The front bearing of a servo motor has to be held in its seat from outside, and this part does it. Take the front face of the bearing's outer ring as zero, forward as positive.

The bearing is 45 x 85 x 19 mm. Its 85 mm seat runs on to 1.7 mm, where it opens into a counterbore of 105.4 mm with four M4 threads on a 94 mm circle. A 45 mm shaft turns through the middle at up to 3000 rpm, with a snap ring that reaches 1.8 mm forward and sweeps a radius of 28.3 mm. Nothing may stand further forward than 9 mm, where the shaft's shoulder lies.

The shaft can pull outward with 715 N. No contact seal is fitted, yet chips and splashes should find little way in. We build 6,000 a year.

715 N over four screws is only 180 N each, so die-cast A380 is ample, and the die forms the pockets and screw holes at no extra work.

A nose of 84.96 mm enters the seat and presses on the outer ring. The plate behind it is 6 mm thick and stops 0.3 mm short of the counterbore's floor, so the screws always clamp the bearing and never the plate. Nose and plate face are turned together.

Inside the nose a recess of 38 mm radius, 3 mm deep, clears the snap ring's face by 1.2 mm. The bore is 45.8 mm and leaves a 0.4 mm gap round the shaft. In front, 3 mm deep pockets between ribs keep the section even, and the screw heads sink 4 mm. A 62 mm recess, 3 mm deep, surrounds the bore. The whole stands 8 mm forward, 1 mm behind the shoulder.

The part in CadQuery (millimetres):

```python
"""Bearing keeper."""

import math
import cadquery as cq

DIE_STOCK, DIE_DRAFT, DIE_BLEND = 0.5, 2, 0.8
SLIP = 0.02
LEAD_IN = 0.5
FRONT_BEARING, FRONT_BEARING_Z = (45, 85, 19), 6  # 6209
LIP_R = 38
KEEPER_R = 52.3
KEEPER_Z = -2
KEEPER_T = 6
KEEPER_SCREW_R, KEEPER_BORE_R, SEAL_SEAT_R = 47, 22.9, 31
CLEAR = {3: 3.4, 4: 4.5}


def polar(radius, angle):
    return radius * math.cos(math.radians(angle)), radius * math.sin(math.radians(angle))


def circle_of(radius, count, start=0):
    return [polar(radius, start + 360 * k / count) for k in range(count)]


def lean(height, angle):
    return height * math.tan(math.radians(angle))


KEEPER_SCREWS = circle_of(KEEPER_SCREW_R, 4, 45)


def half_section(*points):
    """A closed outline of (radius, z), ready to revolve about z; a third number rounds that corner."""
    outline = [point[:2] for point in points]
    section = cq.Sketch().polygon(outline + outline[:1])
    for radius, z, blend in (point for point in points if len(point) == 3):
        corner = cq.selectors.NearestToPointSelector((radius, z, 0))
        section = section.vertices(corner).fillet(blend).reset()
    return cq.Workplane("XZ").placeSketch(section)


FRONT_SEAT_R = FRONT_BEARING[1] / 2
KEEPER_NOSE = FRONT_BEARING_Z - KEEPER_Z
KEEPER_WEB = KEEPER_NOSE - 3
KEEPER_SINK, KEEPER_POCKET = 4, 3
KEEPER_BACK = [(FRONT_SEAT_R - SLIP - LEAD_IN, KEEPER_NOSE), (FRONT_SEAT_R - SLIP, KEEPER_NOSE - LEAD_IN), (FRONT_SEAT_R - SLIP, KEEPER_T), (KEEPER_R + 1, KEEPER_T)]


def keeper_casting():
    """z from its front face."""
    back, nose = KEEPER_T + DIE_STOCK, KEEPER_NOSE + DIE_STOCK
    casting = half_section(
        (SEAL_SEAT_R + 0.3, 0), (KEEPER_R - lean(back, DIE_DRAFT), 0), (KEEPER_R, back), (FRONT_SEAT_R + DIE_STOCK + 0.1, back, DIE_BLEND),
        (FRONT_SEAT_R + DIE_STOCK, nose), (LIP_R + 0.8, nose), (LIP_R, KEEPER_WEB, DIE_BLEND), (KEEPER_BORE_R - DIE_STOCK - 0.2, KEEPER_WEB),
        (KEEPER_BORE_R - DIE_STOCK, KEEPER_POCKET), (SEAL_SEAT_R, KEEPER_POCKET, DIE_BLEND),
    ).revolve(360, (0, 0), (0, 1))

    pockets = (
        cq.Sketch()
        .circle(KEEPER_R - 3)
        .circle(SEAL_SEAT_R + 4, mode="s")
        .rect(2 * KEEPER_R, 12, angle=45, mode="s")
        .rect(2 * KEEPER_R, 12, angle=-45, mode="s")
        .rect(2 * KEEPER_R, 4, mode="s")
        .rect(4, 2 * KEEPER_R, mode="s")
        .vertices()
        .fillet(2)
        .reset()
    )
    casting = casting.cut(cq.Workplane("XY").placeSketch(pockets).extrude(KEEPER_POCKET, taper=6))
    casting = (
        casting.faces("|Z")
        .filter(lambda face: abs(face.Center().z - KEEPER_POCKET) < 0.01 and not face.innerWires())
        .edges()
        .fillet(DIE_BLEND)
    )

    hole = half_section(
        (0, 0), (3.95, 0), (3.7, KEEPER_SINK), (CLEAR[4] / 2 + 0.2, KEEPER_SINK), (CLEAR[4] / 2, back), (0, back)
    ).revolve(360, (0, 0), (0, 1))
    for x, y in KEEPER_SCREWS:
        casting = casting.cut(hole.translate((x, y, 0)))
    return casting


result = (
    keeper_casting()
    .cut(half_section((0, KEEPER_NOSE), *KEEPER_BACK, (KEEPER_R + 1, 15), (0, 15)).revolve(360, (0, 0), (0, 1)))
    .cut(cq.Workplane("XY").circle(KEEPER_BORE_R).extrude(KEEPER_NOSE))
)
```
